To free a wire from a spring terminal, the fitter presses a small plunger with a 3.5 x 0.5 mm screwdriver. Design that plunger.

Depths are from the housing's top face, distances back from the guide's front face.

- Guide: 3.4 mm wide and 3.7 mm front to back at the top, widening downward by 0.5 degrees a side. The spring holds the plunger against the front face.
- Behind the guide, a recess 3.4 mm wide reaches 5.1 mm back; its roof is 2.55 mm deep. A fixed stop lies 6.2 mm deep, from 3.6 mm back.
- The spring's leg is 12.4 mm deep at the front face and rises backward at 32 degrees, towards its crown.
- Stroke 1.5 mm, starting flush with the top. Pressing must take less than 50 N.
- A 100 N push must do no harm, nor bend the spring beyond that stroke.
- The blade stands front to back and follows down a 1.2 mm slot in the housing, which begins 4.7 mm back.
- It is fitted from below and must not come out at the top.
- 240,000 a year, for a dry cabinet at 40 C.

One shoulder at the back sets both ends of the travel. Recess roof and stop are 6.2 - 2.55 = 3.65 mm apart, so a shoulder 2.15 mm high leaves the 1.5 mm stroke. It also keeps the plunger from leaving at the top.

The shoulder stands out 1.5 mm and takes the 100 N push. With the load 0.85 mm from its root, a section 3 x 2.15 mm carries 100 x 0.85 / 2.31 = 37 MPa, which glass-filled PA6 stands. Its underside rises 0.05 mm towards the tip, so that it doesn't land early when the plunger leans.

Below the shoulder the back slants forward to a nose, whose rear edge meets the spring 1.6 mm behind the guide's face. A full-depth end would press nearer the crown, where the spring is stiffer.

The front and sides have the guide's 0.5 degree draft, so the front bears along its length. A slot 1.2 mm wide and 0.8 mm deep in the top, open to the rear, locates the blade. The part is injection moulded.

The model, in build123d:

```python
"""Pusher. The origin lies level with the shoulder's root: at rest 4.7 below the housing's top face, and 1.7 behind the guide's front face.
Y points towards that face. The front has the guide's draft, and lies on it down to the nose."""

from math import cos, radians, tan
from build123d import *

DRAFT = 0.5  # on the deep moulded walls
SLOPE = tan(radians(DRAFT))
GAP = 0.2
ON_EDGE = (Align.CENTER, Align.MIN)
TERM_H = 35.5
CEILING = 29.5
LIP_Y = 5
SPRING_T = 0.45
SPRING_R = 3.2
LEG_ANGLE = 32
CROWN_Z = 23.4
CROWN_R = SPRING_R + SPRING_T
CROWN_Y = LIP_Y + CROWN_R
PUSHER_W = 3
PUSHER_L = 3.4
PUSHER_Y = 14.3
DRIVER_SLOT = 1.2
DRIVER_DEPTH = 0.8
STROKE, NOSE_L, SHOULDER_L, SHOULDER_H = 1.5, 1.6, 1.5, 2.15  # the stroke opens the clamp for a flexible 2.5 mm2 wire
SHOULDER_RISE = 0.05  # its tip doesn't land early when the pusher leans in its play
GUIDE_Y = PUSHER_Y + PUSHER_L / 2
STOP_Z = CEILING - GAP
SHOULDER_Z = STOP_Z + STROKE
NOSE_Y = GUIDE_Y - NOSE_L


def leg_z(y):
    """Height of the upper face of the spring's leg, from a level 35.5 below the housing's top face; the guide's front face is at y = 16."""
    return CROWN_Z + CROWN_R / cos(radians(LEG_ANGLE)) - (y - CROWN_Y) * tan(radians(LEG_ANGLE))


top, nose = TERM_H - SHOULDER_Z, leg_z(NOSE_Y) - SHOULDER_Z
front, back = PUSHER_L / 2, -PUSHER_L / 2
with BuildPart() as pusher:
    with BuildSketch(Plane.YZ):
        Polygon((NOSE_Y - PUSHER_Y, nose), (front + (top - nose) * SLOPE, nose), (front, top), (back + top * SLOPE, top),
                (back + SHOULDER_H * SLOPE, SHOULDER_H), (back - SHOULDER_L + SHOULDER_H * SLOPE, SHOULDER_H),
                (back - SHOULDER_L, SHOULDER_RISE), (back, 0), align=None)
    extrude(amount=PUSHER_W, both=True)
    with BuildSketch(Plane.XZ), Locations((0, nose)):
        Trapezoid(PUSHER_W - 2 * nose * SLOPE, top - nose, 90 - DRAFT, align=ON_EDGE)
    extrude(amount=PUSHER_L, both=True, mode=Mode.INTERSECT)
    with Locations((0, -PUSHER_L / 4, top)):
        Box(DRIVER_SLOT, PUSHER_L, 2 * DRIVER_DEPTH, mode=Mode.SUBTRACT)

result = pusher.part
```
